We need the housing section between two neighbouring poles of a 690 V switch. Datum: the shaft axis (x forward, y up) and the plane midway between the poles, which lie 20 mm either side.

Live terminals, 3 mm thick, seat from 18.5 to 21.5 mm left of the plane. The common one has corners at (±41.5, 17.5), (±41.5, 28), (±35, 28), (±21.5, 41.5), then runs up 25 mm wide. Two lower ones span x = ±16.5 to ±41.5 below y = -17.5, notched to ±37 from y = -28 to -43.5, with ears to ±10 from -31.5 to -38.5. Their lugs are tightened to 25 N m. The next terminals lie against the right side, at 18.5 mm.

A 34 mm rotor turns through the middle; its live blades swing 45 degrees each way, 42 mm radius, within 8.1 mm of each pole. Two M5 studs in 8 mm tubes pass at y = ±33; the common terminal has a 12.5 mm hole round the upper one. Arc chutes, 25 mm wide over their cheeks and centred on the poles, hook onto 7 mm walls, outer face at x = ±44, opening 55 mm high. Yearly need: 40,000.

Two poles at 690 V share this wall, and an arc burns on both sides of it. BMC stands the heat and keeps its thickness under clamping. Compression moulding suits it, parted in the partition, so both chambers draw straight out.

The partition is 3.5 mm thick. A 43 mm boss, 8 mm long, thickens it round the rotor, with a bore of 34.3 mm at the middle that opens both ways for draft.

The terminal pocket follows the copper with 0.1 mm all round, so notches and ears carry the lug torque into the housing. The slice stops 0.2 mm short of the terminals' outer face. The studs therefore clamp the copper first.

At each stud a 12.3 mm collar stands 8 mm from the pocket's floor. The upper one fills the common terminal's hole, and both enter the next slice by 5 mm, which lengthens the path from live copper round the seam. Matching sockets on the right are 12.5 mm wide and 5.3 mm deep.

The model, in CadQuery:

```python
"""Middle slice."""

import math
import cadquery as cq

POLE = 40  # pitch of the poles inside the housing
DRAFT, BORE_DRAFT = 1, 0.6
PLAY = 0.15
FIT = 0.1
BAR_W = 25
BAR_T = 3
TOP, BOTTOM, ROWS = 82, 80, 58  # tips above and below the shaft; spacing of the lower rows
ENTRY = 17.5  # the level edge that enters between the blades; its outer end is the arcing horn, inside the chute
SHOULDER, SHOULDER_W = 41.5, 43  # of the common terminal, under the housing's top
HORN_BACK, NOTCH_END = 28, 43.5  # faces that bear on the housing's corners against the lug's torque
EAR, EAR_FROM, EAR_TO = 10, 31.5, 38.5  # of a lower terminal, which takes the other half of that couple
CASE = 44
CASE_TOP_R = 10
CASE_FOOT_R = 3
CHAMBER, RECESS = 12.8, 18.25  # floors of a pole's chamber and of the recess beside its chute, from the pole
WINDOW, RECESS_FLOOR, LEDGE = 55, 35, 3
ROOM, STUD_BOSS = 37, 9  # half a chamber's height and depth; half the width of the wall round a stud
PINCH = 0.2  # the terminals stand proud of their seats, so that the studs clamp them
STUD_AT = 33
STUDS = [(0, STUD_AT), (0, -STUD_AT)]
TUBE_D = 8
SPIGOT_D, SPIGOT_L = 12.3, 8  # collars round the tubes: they line the common terminal's hole and enter the next slice
ROTOR_D = 34
ROTOR_SEAT = ROTOR_D + 2 * PLAY
BEARING_D = 43


def mirrored(corners):
    """Half an outline, closed by its mirror image."""
    return corners + [(-x, y, r) for x, y, r in reversed(corners)]


def outline(corners):
    """A wire through corners (x, y, radius)."""
    points = [cq.Vector(x, y, 0) for x, y, r in corners]
    face = cq.Face.makeFromWires(cq.Wire.makePolygon(points, close=True))
    for point, (x, y, r) in zip(points, corners):
        corner = min(face.Vertices(), key=lambda v: (v.Center() - point).Length)
        face = face.fillet2D(r, [corner])
    return face.outerWire()


def sketched(corners, z):
    """A workplane at z with the outline ready to extrude."""
    wire = outline(corners).moved(cq.Location((0, 0, z)))
    return cq.Workplane("XY", origin=(0, 0, z)).add(wire).toPending()


def drafted(corners, z0, z1):
    """The outline at z0, drawn up to z1 and narrowing on its way."""
    return sketched(corners, z0).extrude(z1 - z0, taper=DRAFT)


def drafted_circles(d, z0, z1, centres=((0, 0),), angle=DRAFT):
    """Circles at z0, drawn to z1 and narrowing on their way."""
    height = abs(z1 - z0)
    end_r = d / 2 - height * math.tan(math.radians(angle))
    cone = cq.Solid.makeCone(d / 2, end_r, height, cq.Vector(0, 0, z0), cq.Vector(0, 0, z1 - z0))
    return cq.Workplane("XY").pushPoints(list(centres)).eachpoint(lambda loc: cone.moved(loc))


ROW_IN, ROW_OUT = (ROWS - BAR_W) / 2, (ROWS + BAR_W) / 2
COMMON = mirrored([(ROW_OUT, ENTRY, 2), (ROW_OUT, HORN_BACK, 1.5), (ROOM - 2, HORN_BACK, 1.5), (SHOULDER_W / 2, SHOULDER, 3), (BAR_W / 2, SHOULDER, 2), (BAR_W / 2, TOP, 1.5)])
LOWER = [(ROW_IN, -BOTTOM, 1.5), (ROW_OUT, -BOTTOM, 1.5),
         *[(x, -y, 1.5) for x, y in ((ROW_OUT, NOTCH_END), (ROOM, NOTCH_END), (ROOM, HORN_BACK), (ROW_OUT, HORN_BACK))],
         (ROW_OUT, -ENTRY, 2), (ROW_IN, -ENTRY, 3),
         *[(x, -y, 1.5) for x, y in ((ROW_IN, EAR_FROM), (EAR, EAR_FROM), (EAR, EAR_TO), (ROW_IN, EAR_TO))]]
CASE_OUTLINE = mirrored([(CASE, -CASE, CASE_FOOT_R), (CASE, CASE, CASE_TOP_R)])
SEAM = BAR_T / 2  # a seam lies on the left face of each terminal


def chamber():
    """The room that a slice leaves on one side of a pole: blade chamber, two chute windows and a deeper floor."""
    boss = STUD_AT - STUD_BOSS
    below = [(STUD_BOSS - 2, -boss, 3), (ROW_IN - 0.5, 3 - EAR_FROM, 2), (ROW_IN - 0.5, -ROOM, 1)]  # round the lower stud and the terminals' ears
    above = [(STUD_BOSS, ROOM, 1.5), (STUD_BOSS, boss, 8)]  # round the upper stud
    ledge = [(RECESS_FLOOR - LEDGE, -ROOM, 2), (RECESS_FLOOR - LEDGE, ROOM, 2)]
    # each recess runs out through the side of the case and opens the chute window
    recess = (
        cq.Workplane("XY", origin=((RECESS_FLOOR + CASE + 2) / 2, 0, -SEAM))
        .rect(CASE + 2 - RECESS_FLOOR, WINDOW)
        .extrude(RECESS + SEAM, taper=DRAFT)
        .faces(">Z").edges(">Y").fillet(2)
    )
    return (
        drafted(mirrored(below + [(ROOM, -ROOM, 2), (ROOM, ROOM, 4)] + above), -SEAM, CHAMBER)
        .union(drafted(mirrored(below + ledge + above), -SEAM, RECESS))
        .union(recess)
        .union(recess.mirror("YZ"))
    )


def terminal_pockets(z):
    """The seats of a pole's three terminals, from the seam at z."""
    lower = sketched(LOWER, z).offset2D(FIT).extrude(BAR_T)
    common = sketched(COMMON, z).offset2D(FIT).extrude(BAR_T)
    return common.union(lower).union(lower.mirror("YZ"))


def slice_body(z0, z1):
    """The outside of a slice, drafted both ways from its parting at z = 0."""
    return drafted(CASE_OUTLINE, 0, -z0).mirror("XY").union(drafted(CASE_OUTLINE, 0, z1))


def spigots(z, play=0):
    """Collars that stand down through the terminals of the seam at z; with play, their sockets."""
    return drafted_circles(SPIGOT_D + 2 * play, z + BAR_T, z + BAR_T - SPIGOT_L - 3 * play, STUDS)


left, right = -POLE / 2 - SEAM, POLE / 2 - SEAM
room = chamber().translate((0, 0, -POLE / 2))
case = slice_body(left + PINCH, right).cut(room).cut(room.mirror("XY"))
for end in (-4, 4):
    case = case.union(drafted_circles(BEARING_D, 0, end))  # the rotor's bearing
for end in (-5, 5):
    case = case.cut(drafted_circles(ROTOR_SEAT, 0, end, angle=-DRAFT))
case = case.cut(terminal_pockets(left)).cut(spigots(right, FIT))
case = case.union(spigots(left))
for end in (-POLE, POLE):
    case = case.cut(drafted_circles(TUBE_D + 2 * PLAY, 0, end, STUDS, -BORE_DRAFT))

result = case
```
